At the elbow of a six-axis factory arm, one side of the joint turns on a bearing that this part must carry from the upper arm's prong, while a 17.6 mm bundle of cables passes through the joint's centre and twists over 271°. The prong's outer face is the datum: it has an 80 mm bore through 8.5 mm of wall and six M4 threads on a 90 mm circle, and the bearing's 60 mm inner ring lies between 10.5 and 20.5 mm inside. A reducer on the other side already fixes the joint along its axis. In a crash the bearing can press with about 28 kN, once; the yearly need is 1,500.

Prong and bearing must share one axis, so journal, shoulder and pilot are turned in one chucking, from 6061-T6 bar.

An 8 mm flange of 100 mm diameter lies on the prong and takes the six screws. Pilot and journal are each 0.04 mm under their seats, so both slide in by hand. The reducer locates the joint, so the bearing must not. The shoulder stops 0.5 mm short of the ring, which floats on the journal.

The bore is 48 mm, far wider than the cables, so that they can twist freely, and both its mouths are flared to spare them. That leaves a 6 mm wall in the journal, with a section of about 1,010 mm². The crash load shears it at 28,000 / 1,010 = 28 MPa on average and presses the journal at 28,000 / (60 × 10) = 47 MPa. Both are low for this alloy, so steel isn't needed.

The model, in build123d:

```python
"""Elbow trunnion."""

import math
from collections import namedtuple
from dataclasses import dataclass
from build123d import *

LEAD_IN = 0.5  # chamfer at each seat
PLAY = 0.04  # comes off each pilot and sliding journal
FLOAT = 0.5  # between a sliding bearing ring and its shoulder
PITCH = {3: 0.5, 4: 0.7, 5: 0.8, 6: 1, 8: 1.25}
CLEAR = {3: 3.4, 4: 4.5, 5: 5.5, 6: 6.6, 10: 11}
SINK = {3: 6, 4: 8.5, 5: 9.5, 6: 11}
DRILL_POINT, REAM_STOCK = 140, 0.2
WAYS = {"+X": (1, 0, 0), "-X": (-1, 0, 0), "+Y": (0, 1, 0), "-Y": (0, -1, 0), "+Z": (0, 0, 1), "-Z": (0, 0, -1)}
PRONG_GAP = 66.5
PRONG_PAD = 75
HUB_HALF = 64.5


def polar(r, degrees, about=(0, 0)):
    return about[0] + r * math.cos(math.radians(degrees)), about[1] + r * math.sin(math.radians(degrees))


def ring(d, count, start=0, about=(0, 0)):
    return tuple(polar(d / 2, start + 360 * k / count, about) for k in range(count))


def point(way, level, spot=(0, 0)):
    """A spot, given in the two axes across the way, at a level along it."""
    k = "XYZ".index(way[1])
    return Vector(*spot[:k], level, *spot[k:])


def facing(way, level, spot=(0, 0), turn=0):
    """A place whose z looks that way."""
    return Plane(point(way, level, spot), x_dir=(0, 1, 0) if way[1] == "X" else (1, 0, 0), z_dir=WAYS[way]).location * Rot(0, 0, turn)


def turned(profile):
    """A body about z through points (diameter, z)."""
    with BuildPart() as body:
        with BuildSketch(Plane.XZ):
            with BuildLine():
                Polyline([(d / 2, z) for d, z in profile], close=True)
            make_face()
        revolve(axis=Axis.Z)
    return body.part


@dataclass(frozen=True)
class Cut:
    """Like holes whose mouths lie at one level and look one way.
    kind: drill, tap, ream, pocket, seat (H7, with a lead-in) or track (a curved slot, "arc": radius, from, to).
    sink: the diameter and height of a counterbore that stands on the level. edge: a chamfer at a pocket's mouth."""
    kind: str
    way: str
    level: float
    spots: tuple
    d: float
    depth: float
    sink: tuple = ()
    arc: tuple = ()
    edge: float = 0

    @property
    def floor(self):
        return self.below(self.depth)

    @property
    def drilled(self):
        """Diameter and depth of the drill that goes first."""
        if self.kind == "tap":
            return self.d - PITCH[self.d], self.depth + 2 * PITCH[self.d]
        return (round(self.d - REAM_STOCK, 1), self.depth + 1) if self.kind == "ream" else (self.d, self.depth)

    def below(self, depth):
        return self.level - depth * sum(WAYS[self.way])

    def places(self, above=0):
        return [facing(self.way, self.below(-above), spot) for spot in self.spots]

    def solid(self):
        d, depth = self.d, self.depth
        if self.kind == "track":
            r, start, end = self.arc
            with BuildPart() as track:
                with BuildSketch():
                    SlotArc(Edge.make_three_point_arc(*(polar(r, -a if self.way == "+Y" else a) for a in (start, (start + end) / 2, end))), d)
                extrude(amount=-depth)
            return track.part
        mouth = [(0, self.sink[1]), (self.sink[0], self.sink[1]), (self.sink[0], 0), (d, 0)] if self.sink else [(0, 0.2), (d, 0.2)]
        if self.kind == "seat" or self.edge:
            edge = self.edge or LEAD_IN
            mouth = [(0, 0.2), (d + 2 * edge + 0.4, 0.2), (d, -edge)]
        if self.kind in ("seat", "pocket"):
            return turned([*mouth, (d, -depth), (0, -depth)])
        drill, reach = self.drilled
        pilot = [(drill, -depth), (drill, -reach)] if drill < d else []
        return turned([*mouth, (d, -depth), *pilot, (0, -reach - drill / 2 / math.tan(math.radians(DRILL_POINT / 2)))])


Bolts = namedtuple("Bolts", "pcd count m start", defaults=(0,))
ELBOW_BEARING = (60, 78, 10)
Trunnion = namedtuple("Trunnion", "flange thick bolts pilot shoulder bore bearing wall reach sunk", defaults=(0,))
ELBOW_TRUNNION = Trunnion(100, 8, Bolts(90, 6, 4), 80, 65, 48, ELBOW_BEARING, PRONG_PAD - PRONG_GAP, PRONG_PAD - HUB_HALF)


def spots(bolts, about=(0, 0)):
    return ring(bolts.pcd, bolts.count, bolts.start, about)


def drilled(way, level, bolts, depth, about=(0, 0), sunk=0):
    return Cut("drill", way, level, spots(bolts, about), CLEAR[bolts.m], depth + 0.3, (SINK[bolts.m], sunk) if sunk else ())


def pilot_end(d, z, way):
    """The two points of a lead-in on the end of a shaft; way is 1 at the upper end."""
    return [(d, z - way * LEAD_IN), (d - 2 * LEAD_IN, z)][::way]


def mouth(d, z, way):
    """The two points of a lead-in at the mouth of a bore; way is 1 at the upper end."""
    return [(d, z - way * LEAD_IN), (d + 2 * LEAD_IN, z)][::way]


def trunnion_lines(t):
    end, journal = -t.reach - t.bearing[2], t.bearing[0] - PLAY
    return ([*pilot_end(journal, end, -1), (journal, FLOAT - t.reach), (t.shoulder, FLOAT - t.reach), (t.shoulder, -t.wall), *pilot_end(t.pilot - PLAY, -t.wall, -1),
             (t.pilot - PLAY, 0), (t.flange, 0), *pilot_end(t.flange, t.thick, 1)],
            [(t.bore + 2, end), (t.bore, end + 1), (t.bore, t.thick - 3), (t.bore + 6, t.thick)])


def trunnion_holes(t):
    return drilled("+Z", t.thick - t.sunk, t.bolts, t.thick - t.sunk, sunk=t.sunk)


def lathe_blank(lines):
    return turned([*lines[0], *lines[1][::-1]])


blank = lathe_blank(trunnion_lines(ELBOW_TRUNNION))
cuts = [trunnion_holes(ELBOW_TRUNNION)]

with BuildPart() as piece:
    add(blank)
    for cut in cuts:
        tool = cut.solid()
        with Locations(cut.places()):
            add(tool, mode=Mode.SUBTRACT)

result = piece.part
```
